Inside a rover's body, a control board, a gyro and a converter, about 0.6 kg together, should come out through the top as one unit. With the body's centre as datum (x across, y rearward), four M3 posts at (±30, -52) and (±94, -160) end 6.1 mm above the floor; the board, 200 x 80, is centred at y -102 with M3 spacers at (0, -137), (±95, -137), (±95, -82), (±51, -67) and (0, -67), the gyro (89 x 58) sits at (-37, -175) on M3 threads at ±38, ±22, and the converter (64 x 52) at (48, -175) on M3 threads at x ±26. The way out is 238 wide from y -207 to -41, but only 182 wide ahead of y -181, the place is dry but shaken, and two are needed a year.

All three units have flat bases, so a flat plate carries them. I laser-cut it from 1.9 mm 5052. It needs no bends, and the metal also spreads the converter's heat.

The plate is 206 mm wide and runs from y -206 to -44, so it passes the opening lengthwise. At its front corners, notches 16 wide and 29 long narrow it to 174, which clears the narrower part of the opening by 4 on each side.

Gyro and converter are screwed on from below through 3.4 mm holes. The 6.1 mm under the tray leaves room for the screw heads. The board stands on spacers clinched into 4.2 mm holes, so they stay in place when the board is removed. The four holding screws go in from above. With those out and the cables unplugged, the tray lifts straight up.

The part in build123d (millimetres):

```python
"""Tray. Lifts out with board, gyro and converter"""

from build123d import *

SIDES = (-1, 1)  # right, left
SHEET = 1.9
CLEAR = {3: 3.4, 4: 4.5, 5: 5.5, 6: 6.6, 8: 9.0}
CLINCH_HOLE = {3: 4.2, 4: 5.4}
TRAY_W, TRAY_Y, TRAY_NOTCH = 206, (-206, -44), (16, 29)  # the notches pass the narrower front part of the opening
TRAY_SCREWS = [(-30, -52), (30, -52), (-94, -160), (94, -160)]
BOARD_Y = -102
BOARD_SCREWS = [(-95, -35), (0, -35), (95, -35), (-95, 20), (0, 35), (95, 20), (-51, 35), (51, 35)]
GYRO_AT = (-37, -175)
GYRO_SCREWS = [(x, y) for x in (-38, 38) for y in (-22, 22)]
CONVERTER_AT = (48, -175)
CONVERTER_SCREWS = [(-26, 0), (26, 0)]


def shifted(points, at):
    return [(x + at[0], y + at[1]) for x, y in points]


def tray_holes():
    """(diameter, x, y), in the rover's coordinates."""
    plain = TRAY_SCREWS + shifted(GYRO_SCREWS, GYRO_AT) + shifted(CONVERTER_SCREWS, CONVERTER_AT)
    return [(CLEAR[3], *p) for p in plain] + [(CLINCH_HOLE[3], *p) for p in shifted(BOARD_SCREWS, (0, BOARD_Y))]


front, back = TRAY_Y
with BuildPart() as tray:
    with BuildSketch() as outline:
        with Locations((0, (front + back) / 2)):
            Rectangle(TRAY_W, back - front)
        with Locations(*[(s * TRAY_W / 2, front) for s in SIDES]):
            Rectangle(2 * TRAY_NOTCH[0], 2 * TRAY_NOTCH[1], mode=Mode.SUBTRACT)
        fillet(outline.vertices(), 3)
        for d, x, y in tray_holes():
            with Locations((x, y)):
                Circle(d / 2, mode=Mode.SUBTRACT)
    extrude(amount=SHEET)

result = tray.part
```
